A solar motor's winding is made as two equal halves in series, and this part is one half. It turns in a level field of 26 mT.

Positions are from the centre of its groove, with z along the coil's axis.

- Groove in a plastic former: 1.7 mm wide, floor 19 mm and rim 27 mm in diameter.
- Start: through a 1.2 mm hole in the floor at x = -9.5, y = 0 into a 15 mm bore. It is spliced to the other half at x = 4, beside a 4 mm shaft that runs along y at z = -3.35.
- Finish: to a solder pad 3 mm across at x = 6, y = 18, with its face at z = 0.85.
- Supply: 15 mA under a lamp; 0.5 V across both halves in full sun.
- Needed from this half: 0.015 mN m peak torque at 15 mA, and 8 ohms at most.
- Turns must not shift at 1,600 rpm.
- 2,000 a year.

Lamp torque needs turns and the resistance limit needs copper, so the groove is filled almost to its rim. The wire is 0.18 mm copper, 0.2 mm over its enamel, wound straight into the groove and varnished to lock the turns.

Eighteen layers of about seven turns build up to 26.5 mm diameter, 0.23 mm below the rim, and take 1.67 mm of the 1.7 mm width. The ramps between layers cost a few turns, leaving about 122. With a mean area of 411 mm², torque is 122 x 411 mm² x 26 mT x 15 mA = 0.02 mN m. The wire is 8.8 m long, about 6 ohms.

The start comes in through the floor hole, so it never crosses the layers. It runs straight over the shaft to x = 4, with about 1.2 mm between them. The finish leaves the outer layer on a tangent, 14 mm long, and ends at the pad's face, where its bared tip is soldered.

The part in OpenSCAD (millimetres):

```openscad
// Coil. Half of the winding, with the turns of its outer layer; its start crosses the bore, and its finish runs to the solder pad.

$fn = 96;

GROOVE_D = 19;
// 0.18 copper, 0.2 over its enamel
WIRE_D = 0.2;
WIRE_PITCH = 0.21;
LAYERS = 18;
TURNS = 7;
// the two leads
START_X = 4;
START_R = 0.4;
FINISH_ANGLE = 25;
FINISH_L = 14;
COIL_R = GROOVE_D / 2 + WIRE_D + (LAYERS - 1) * WIRE_PITCH;
COIL_W = WIRE_D + TURNS * WIRE_PITCH;
BODY_R = COIL_R - WIRE_D / 3; // the outer turns stand proud of this radius
TURN_H = sqrt(pow(WIRE_D / 2, 2) - pow(WIRE_D / 6, 2)); // half a turn's height at BODY_R
TURN_ANGLE = asin(TURN_H / (WIRE_D / 2)); // half the arc of a turn outside BODY_R
TURN_STEPS = 6; // facets on that arc

module profile() {
    polygon(concat(
        [[GROOVE_D / 2, -COIL_W / 2], [BODY_R, -COIL_W / 2]],
        [
            for (i = [0 : TURNS], j = [0 : TURN_STEPS])
                let (
                    z = (i - TURNS / 2) * WIRE_PITCH,
                    a = TURN_ANGLE * (2 * j / TURN_STEPS - 1)
                )
                [COIL_R - WIRE_D / 2 + WIRE_D / 2 * cos(a), z + WIRE_D / 2 * sin(a)]
        ],
        [[BODY_R, COIL_W / 2], [GROOVE_D / 2, COIL_W / 2]]
    ));
}

module winding() {
    rotate_extrude($fn = 180)
        profile();
}

module start() {
    translate([START_X, START_R, 0])
        rotate([0, -90, 0])
            cylinder(h = START_X + GROOVE_D / 2 + WIRE_D, d = WIRE_D);
}

module finish() {
    rotate([0, 0, FINISH_ANGLE])
        translate([COIL_R - WIRE_D, 0, (COIL_W - WIRE_PITCH) / 2])
            rotate([-90, 0, 0])
                cylinder(h = FINISH_L, d = WIRE_D);
}

union() {
    winding();
    start();
    finish();
}
```
